A robot's wheel runs between two plates under a hood. This is the plate on the free end, put on last, and the one that fixes the axle's position lengthwise.

Datum: the axle's axis, y up, z = 0 on the hood's end.
- Axle bearing 12 × 28 × 8 at z 3 to 11, fitted from outside. Its outer ring's land starts at 24.2 mm.
- A cap holds it: spigot 28 mm ending at z 11, four M3 screws on 35 mm at 45 degrees.
- Hood 140 mm wide, top at y 28, corners R12, M4 threads at (±35, 24.5), 4 mm dowels at (±26, 24.5).
- Two 10 mm rods at (±57.5, 12) reach z 3, with M4 threads in their ends.
- Grip screw at (−43.5, 4): bearing 6 × 13 × 5 at z 0 to 5. A 3 mm hexagon key must reach the screw's end from outside.
- 245 N upward on the axle bearing. Outdoors. Ten a year.

The axle bearing locates the axle, so it needs a stop on both sides. Its 28 mm seat is cut from outside and ends on a shoulder with a 24 mm hole, which touches only the outer ring. The cap closes the other side. With 3 mm of shoulder, 8 of bearing and 1 for the cap's spigot, the plate is 12 mm thick.

The grip screw's bearing sits in a pocket on the hood's side. Behind it a 10.5 mm hole goes right through, so a lineman can open dead jaws with a key.

The rods enter 3 mm deep seats and are bolted through the plate. Together with the hood they carry the bearing's 245 N across to the far plate. One 4 mm dowel hole locates; the other, 4.1 mm, only stops rotation.

It is milled from 6061-T6: rod and grip seats in one set-up, the axle bearing's seat in the other.

CAD program (build123d, mm):

```python
"""Rear outer cheek."""

import math
from functools import cache
from build123d import *

PITCH = {2: 0.4, 3: 0.5, 4: 0.7, 5: 0.8, 6: 1, 8: 1.25}
CLEAR = {2: 2.4, 3: 3.4, 4: 4.5, 5: 5.5, 6: 6.6, 8: 9}
LEAD_IN = 0.5
UP = (0, 0, 1)
DOWN = (0, 0, -1)
B686 = (6, 13, 5)
B6001 = (12, 28, 8)
HOOD_L = 116
HOOD_W = 140
HOOD_TOP = 28
HOOD_DROP = 18
HOOD_R = 12
ROOF_T = 7
OUTER_T = 12
CHEEK_DROP = 25
OUTER_FACE = HOOD_L / 2 + OUTER_T
ROOF_Y, ROOF_SCREW_X, ROOF_DOWEL_X = HOOD_TOP - ROOF_T / 2, 35, 26
CHEEK_DOWELS = (4, 4.1)
OUTER_BEARING_Z = HOOD_L / 2 + 3
AXLE_CAP_PCD = 35
ROD_D = 10
ROD_AT = (57.5, 12)
ROD_SEAT = 3
GRIP_AT = (43.5, 4)
GRIP_RELIEF_D = 10.5
HANGING = (Align.CENTER, Align.CENTER, Align.MAX)


def facing(points, way=UP):
    """A place at each point, with its z pointing the given way, out of the face that is drilled."""
    return [Plane(point, z_dir=way).location for point in points]


def circle_of(count, d, z, start=0):
    return [(d / 2 * math.cos(a), d / 2 * math.sin(a), z) for a in (math.radians(start + 360 * k / count) for k in range(count))]


def pair_of(x, y, z):
    return [(-x, y, z), (x, y, z)]


def drill(points, way, d, depth):
    with Locations(*facing(points, way)):
        Cylinder(d / 2, depth, align=HANGING, mode=Mode.SUBTRACT)


def seat(points, way, d, depth, lead_in=LEAD_IN):
    """A bore with a lead-in chamfer."""
    drill(points, way, d, depth)
    with Locations(*facing(points, way)):
        Cone(d / 2, d / 2 + lead_in, lead_in, align=HANGING, mode=Mode.SUBTRACT)


def tap(points, way, m, depth):
    """A blind thread, with its core hole two and a half pitches deeper."""
    drill(points, way, m, depth)
    drill(points, way, m - PITCH[m], depth + 2.5 * PITCH[m])


def cheek_outline():
    half = HOOD_W / 2
    with BuildSketch() as outline:
        Polygon((-half, HOOD_TOP), (-half, -HOOD_DROP), (10 - half, -CHEEK_DROP), (half - 10, -CHEEK_DROP), (half, -HOOD_DROP), (half, HOOD_TOP), align=None)
        fillet(outline.vertices().group_by(Axis.Y)[-1], HOOD_R)
    return outline.sketch


def cheek_joints(z, way, thickness):
    """Holes for the hood and the two rods, from the face that meets the hood."""
    drill(pair_of(ROOF_SCREW_X, ROOF_Y, z) + pair_of(*ROD_AT, z), way, CLEAR[4], thickness)
    for dowel, d in zip(pair_of(ROOF_DOWEL_X, ROOF_Y, z), CHEEK_DOWELS):
        drill([dowel], way, d, thickness)
    seat(pair_of(*ROD_AT, z), way, ROD_D, ROD_SEAT, 0.3)


@cache
def make_outer_cheek_front():
    """z = 0 is the face toward the hood."""
    with BuildPart() as cheek:
        extrude(cheek_outline(), OUTER_T, UP)
        seat([(0, 0, OUTER_T)], UP, B6001[1], OUTER_FACE - OUTER_BEARING_Z)
        drill([(0, 0, OUTER_T)], UP, B6001[1] - 4, OUTER_T)
        tap(circle_of(4, AXLE_CAP_PCD, OUTER_T, 45), UP, 3, 7)
        cheek_joints(0, DOWN, OUTER_T)
        seat([(*GRIP_AT, 0)], DOWN, B686[1], B686[2], 0.3)
        drill([(*GRIP_AT, 0)], DOWN, GRIP_RELIEF_D, OUTER_T)
    return cheek.part


with BuildPart() as cheek:
    add(make_outer_cheek_front())
    mirror(about=Plane.YZ, mode=Mode.REPLACE)

result = cheek.part
```
